This is the wheel-side half of a sealed gear drop box. Heights run from the split face toward the wheel; x right, y up from the output axis, seen from the wheel; mm.

- Output (0, 0): bearing 80×30.2 from 12.8, held both ways against 4 kN, then a 55×7 seal.
- Input (0, 101.6): bearing 80×18 from 7.8; 55×7 seal, back at 38. Beyond it, a nut 41.6 across corners, reaching 49.5, needs a socket. A cover on three M6 screws, 70 circle, follows.
- Idler (57.16, 55.64): bearing 52×18 from 7.8.
- Peak bearing loads: 35, 23, 42 kN.
- Gear tip radii 47.2, 40.6, 41; teeth reach 6.5.
- M12 bolts: (±56, 119), (45, −56), (−54, −52), (98.5, −4.5), (−54, 56).
- 8 mm dowels: (91, −21), (−57, 80).
- Caliper bracket seat at 39, round (−54, −52).
- 4,800 yearly; little tooling money.

The output bearing sets the thickness. It ends at 43 mm, a 1 mm relief and the 7 mm seal follow, and that makes 51 mm. With little to spend on tooling, I mill the lid from 6061-T6 plate.

The output bearing sits between a shoulder and a groove for an 80 mm circlip, so it is held both ways. Seats are 0.07% tight, for rings fitted into a warm lid. Notches past them take a puller and lead oil to the seals.

The input's 55 mm seal bore runs right through, which leaves 6.7 mm round the nut's corners for a socket.

Four bolt heads sit in recesses 9.5 mm deep, open to the edge and with 4 mm floor radii. The caliper seat is a 12 mm step that curves round the output bearing at a radius of 48 mm. That leaves 8 mm of wall outside the seat. Dowel holes are 8.03 mm, so the lid slides off.

The model, in CadQuery:

```python
"""Lid."""

from math import acos, atan2, cos, dist, pi, radians, sin, tan
import cadquery as cq

DROP = 101.6
MODULE, PRESSURE_ANGLE = 4, 14.5
INPUT_TEETH, IDLER_TEETH, OUTPUT_TEETH = 17, 17, 20
INPUT_SHIFT, IDLER_SHIFT, OUTPUT_SHIFT = 0.65, 0.75, 0.8
FULLER = 0.35  # over the basic tooth thickness, from a long-addendum hob; the flanks stay as hobbed, with no gear grinder at hand
BACKLASH = 0.35  # at each mesh, set by the centre distance
GEAR_MID = -7  # from the split face of the case
HUB_WIDTH = 30  # over the shoulders
END_FLOAT = 0.3  # at each shoulder
EDGE = 1
GEAR_SPACER = (40.1, 52, 5)
BALL = (40, 80, 18)  # 6208-2RS
MAIN = (40, 80, 30.2)  # 3208-2RS, double row angular contact
ROLLER = (25, 52, 18, 31.5, 34.7)  # NJ2205
SEAL = (40, 55, 7)  # DIN 3760 AS
SEAT_TIGHT = 0.0007  # of the diameter, for aluminium: the outer rings are shrunk in and gripped up to 80 C, and retaining compound holds them beyond
SLIP = 0.03
SEAL_FIT = 0.02
BALL_RELIEF_D, ROLLER_RELIEF_D, RELIEF_DEPTH = 70, 44, 1  # a seat's floor touches the outer ring only
NOTCH_D, NOTCH_OUT, NOTCH_DEPTH = 10, 4, 3  # two past each seat lead oil to the seal behind it and take a puller's claws
NOTCH_ANGLES = (120, 45, 90)  # input, output, idler: clear of where the teeth load each bearing
CIRCLIP_T = 2.5
GROOVE_D, GROOVE_WIDTH, CIRCLIP_PLAY = 83.5, 2.65, 0.05  # DIN 472
LID_T = 51
GASKET_T = 0.5
LID_POCKET = 7.5
TOP, BOTTOM, LEFT, RIGHT = 155, -78, -69, 115
CROWN_X, SHOULDER_Y = 21.5, 132
OUTLINE = [  # x, y, corner radius
    (LEFT, BOTTOM, 20), (46, BOTTOM, 8), (RIGHT, -11, 15), (RIGHT, 90, 8),
    (-LEFT, SHOULDER_Y, 20), (CROWN_X, TOP, 10), (-CROWN_X, TOP, 10), (LEFT, SHOULDER_Y, 10)]
INPUT_ROOM, IDLER_ROOM, OUTPUT_ROOM, SUMP_R = 44.5, 51.5, 57.5, 150  # radii of the gear pocket
WAIST_X, WAIST_R, CUSP_R = -42, 30, 11
FACE_CHAMFER, RIM_CHAMFER, RECESS_CHAMFER = 2.5, 0.8, 1.5
BOLT_HOLE_D, TOP_BOLT_X, TOP_BOLT_Y, CALIPER_X = 13, 56, 119, -54
MOUNT_HOLES = [(TOP_BOLT_X, TOP_BOLT_Y), (-TOP_BOLT_X, TOP_BOLT_Y), (45, -56), (CALIPER_X, -52)]
LID_BOLTS = [(98.5, -4.5), (CALIPER_X, 56)]
RECESS_R, RECESS_DEPTH, RECESS_FILLET, RECESS_RUN = 17.5, 9.5, 4, 25
RECESSES = [(MOUNT_HOLES[0], 57), (MOUNT_HOLES[1], 123), (MOUNT_HOLES[2], -90), (LID_BOLTS[0], -25)]  # hole, way out
STEP_X, STEP_TOP, STEP_FOOT, STEP_R, STEP_DEPTH = CALIPER_X + RECESS_R, 76, -66, 12, 12  # seat of the caliper bracket
MAIN_BOSS_R = 48  # the step goes round the main bearing
DOWEL_D = 8
DOWEL_HOLE = 12
DOWELS = [(91, -21), (-57, 80)]
CAP_PCD = 70
CAP_TAP = (6, 1, 13, 17)


def polar(r, angle, about=(0, 0)):
    return about[0] + r * cos(angle), about[1] + r * sin(angle)


def heading(a, b):
    return atan2(b[1] - a[1], b[0] - a[0])


def meet(a, ra, b, rb):
    """The point ra from a and rb from b, to the right of the line from a to b."""
    d = dist(a, b)
    return polar(ra, heading(a, b) - acos((ra**2 + d**2 - rb**2) / (2 * ra * d)), a)


def involute(angle):
    return tan(angle) - angle


def from_idler(teeth, shift):
    """The centre distance at which a gear meshes with the idler, with backlash."""
    teeth, shift, a = teeth + IDLER_TEETH, shift + IDLER_SHIFT, radians(PRESSURE_ANGLE)
    working = a
    for _ in range(6):
        working -= (involute(working) - involute(a) - (2 * tan(a) * shift + (2 * FULLER + BACKLASH) / MODULE) / teeth) / tan(working) ** 2
    return MODULE * teeth / 2 * cos(a) / cos(working)


OUTPUT, INPUT = (0, 0), (0, DROP)
IDLER = meet(OUTPUT, from_idler(OUTPUT_TEETH, OUTPUT_SHIFT), INPUT, from_idler(INPUT_TEETH, INPUT_SHIFT))
CAP_SCREWS = [polar(CAP_PCD / 2, radians(90 + 120 * k)) for k in range(3)]  # about the input axis
BEARING_GAP = HUB_WIDTH / 2 + END_FLOAT  # middle of the gears to a bearing
LID_BEARINGS = BEARING_GAP + GEAR_MID - GASKET_T
MAIN_SUNK = LID_BEARINGS + GEAR_SPACER[2]
GROOVE_START = MAIN_SUNK - CIRCLIP_T - CIRCLIP_PLAY
DOWEL_SLIP = DOWEL_D + SLIP
DOWEL_MOUTH = DOWEL_D + EDGE
LARGE_SEAT, SMALL_SEAT = (round(size[1] * (1 - SEAT_TIGHT), 3) for size in (BALL, ROLLER))
SEAL_BORE = SEAL[1] + SEAL_FIT
LID_SEATS = [(INPUT, LARGE_SEAT, LID_BEARINGS + BALL[2], BALL_RELIEF_D, SEAL_BORE),
             (OUTPUT, LARGE_SEAT, MAIN_SUNK + MAIN[2], BALL_RELIEF_D, SEAL_BORE),
             (IDLER, SMALL_SEAT, LID_BEARINGS + ROLLER[2], ROLLER_RELIEF_D, 0)]


def turned(profile):
    """A profile of (radius, z), revolved about Z."""
    return cq.Workplane("XZ").polyline(profile).close().revolve(360, (0, 0, 0), (0, 1, 0))


def hole_cut(d, depth, mouth=0, angle=90):
    """A drilled hole from Z = 0 down, with its countersink and the drill's point."""
    sink = [(mouth / 2, 0), (d / 2, (d - mouth) / 2 / tan(radians(angle / 2)))] if mouth else [(d / 2, 0)]
    return turned([(0, 0), *sink, (d / 2, -depth), (0, -depth - d / 2 * tan(radians(20)))])


def tapped_cut(d, pitch, thread, depth):
    """The thread at its major diameter, and the tap drill beyond it."""
    thread = turned([(0, 0), (d / 2 + pitch / 2, 0), (d / 2, -pitch / 2), (d / 2, -thread), (0, -thread)])
    return thread.union(hole_cut(round(d - pitch, 1), depth))


def notches(axis, d, angle):
    return [polar((d - NOTCH_D) / 2 + NOTCH_OUT, radians(angle + turn), axis) for turn in (0, 180)]


def seat_cuts(seats, pocket, thickness):
    """Bearing seats with their lead-ins, reliefs, notches and seal bores."""
    cuts = []
    for (axis, d, depth, relief, seal), angle in zip(seats, NOTCH_ANGLES):
        floor = depth + RELIEF_DEPTH
        seat = [(d / 2 + RIM_CHAMFER, pocket), (d / 2, pocket + RIM_CHAMFER), (d / 2, depth), (relief / 2, depth), (relief / 2, floor)]
        if seal:
            seat += [(seal / 2, floor), (seal / 2, thickness - RIM_CHAMFER), (seal / 2 + RIM_CHAMFER, thickness)]
        cuts.append(solid_of(seat).translate((*axis, 0)))
        notch = solid_of([(NOTCH_D / 2, z) for z in (pocket, depth + NOTCH_DEPTH)])
        cuts += [notch.translate((*p, 0)) for p in notches(axis, d, angle)]
    return cuts


def housing():
    body = cq.Workplane("XY").polyline([corner[:2] for corner in OUTLINE]).close().extrude(LID_T)
    for x, y, r in OUTLINE:
        body = body.edges(cq.selectors.NearestToPointSelector((x, y, LID_T / 2))).fillet(r)
    return body


def pocket_outline():
    """A lobe round each gear, and a sweep from output to idler that makes the sump."""
    sump = meet(IDLER, SUMP_R - IDLER_ROOM, OUTPUT, SUMP_R - OUTPUT_ROOM)
    low, high = (polar(SUMP_R, heading(sump, axis), sump) for axis in (OUTPUT, IDLER))
    cusp = meet(IDLER, IDLER_ROOM + CUSP_R, INPUT, INPUT_ROOM + CUSP_R)
    upper, lower = (polar(CUSP_R, heading(cusp, axis), cusp) for axis in (INPUT, IDLER))
    neck = -acos((WAIST_X - WAIST_R) / (INPUT_ROOM + WAIST_R))  # angles at which the waist's radii leave the lobes
    waist = acos((WAIST_X - WAIST_R) / (OUTPUT_ROOM + WAIST_R))
    return (
        cq.Workplane("XY")
        .moveTo(*upper)
        .threePointArc(polar(INPUT_ROOM, pi / 2, INPUT), polar(INPUT_ROOM, neck, INPUT))
        .tangentArcPoint((WAIST_X, polar(INPUT_ROOM + WAIST_R, neck, INPUT)[1]), relative=False)
        .lineTo(WAIST_X, polar(OUTPUT_ROOM + WAIST_R, waist)[1])
        .tangentArcPoint(polar(OUTPUT_ROOM, waist), relative=False)
        .threePointArc(polar(OUTPUT_ROOM, pi), low)
        .tangentArcPoint(high, relative=False)
        .threePointArc(polar(IDLER_ROOM, 0, IDLER), lower)
        .tangentArcPoint(upper, relative=False)
        .close()
    )


def recess_outline():
    """Room for a bolt head, open to the edge."""
    return cq.Sketch().push([(RECESS_RUN / 2, 0)]).slot(RECESS_RUN, 2 * RECESS_R).reset()


def step_outline():
    left, low = LEFT - RECESS_RUN, BOTTOM - RECESS_RUN
    return (
        cq.Sketch()
        .polygon([(left, low), (STEP_X + STEP_FOOT - low, low), (STEP_X, STEP_FOOT), (STEP_X, STEP_TOP), (left, STEP_TOP), (left, low)])
        .circle(MAIN_BOSS_R, mode="s")
        .vertices(cq.selectors.BoxSelector((STEP_X - 1, BOTTOM, -1), (STEP_X + 1, TOP, 1)))
        .fillet(STEP_R)
        .reset()
    )


def seat_depth(x):
    """How far below the lid's face a bolt's head sits."""
    return STEP_DEPTH if x == CALIPER_X else RECESS_DEPTH


def recess_cut(outline, depth):
    """A recess from Z = 0 down, with its floor radius and the chamfer round its mouth."""
    recess = cq.Workplane("XY").placeSketch(outline).extrude(-depth).edges("<Z").fillet(RECESS_FILLET)
    mouth = cq.Workplane("XY", origin=(0, 0, -RECESS_CHAMFER)).placeSketch(outline).extrude(RECESS_CHAMFER, taper=-45)
    return recess.union(mouth)


def solid_of(profile):
    """A profile filled to the axis."""
    return turned([(0, profile[0][1]), *profile, (0, profile[-1][1])])


lid = housing().edges(">Z").chamfer(FACE_CHAMFER).edges("<Z").chamfer(RIM_CHAMFER)
lid = lid.cut(pocket_outline().extrude(LID_POCKET))
for seat_cut in seat_cuts(LID_SEATS, LID_POCKET, LID_T):
    lid = lid.cut(seat_cut)
lid = lid.cut(cq.Workplane("XY", origin=(*OUTPUT, GROOVE_START)).circle(GROOVE_D / 2).extrude(GROOVE_WIDTH))

dowel_hole = hole_cut(DOWEL_SLIP, DOWEL_HOLE + 1, DOWEL_MOUTH).rotate((0, 0, 0), (1, 0, 0), 180)
for x, y in DOWELS:
    lid = lid.cut(dowel_hole.translate((x, y, 0)))

bolt_recess = recess_cut(recess_outline(), RECESS_DEPTH)
for (x, y), way in RECESSES:
    lid = lid.cut(bolt_recess.rotate((0, 0, 0), (0, 0, 1), way).translate((x, y, LID_T)))
lid = lid.cut(recess_cut(step_outline(), STEP_DEPTH).translate((0, 0, LID_T)))

bolt_hole = hole_cut(BOLT_HOLE_D, LID_T, BOLT_HOLE_D + 2 * RIM_CHAMFER)
for x, y in MOUNT_HOLES + LID_BOLTS:
    lid = lid.cut(bolt_hole.translate((x, y, LID_T - seat_depth(x))))

cap_hole = tapped_cut(*CAP_TAP)
for x, y in CAP_SCREWS:
    lid = lid.cut(cap_hole.translate((INPUT[0] + x, INPUT[1] + y, LID_T)))

result = lid
```
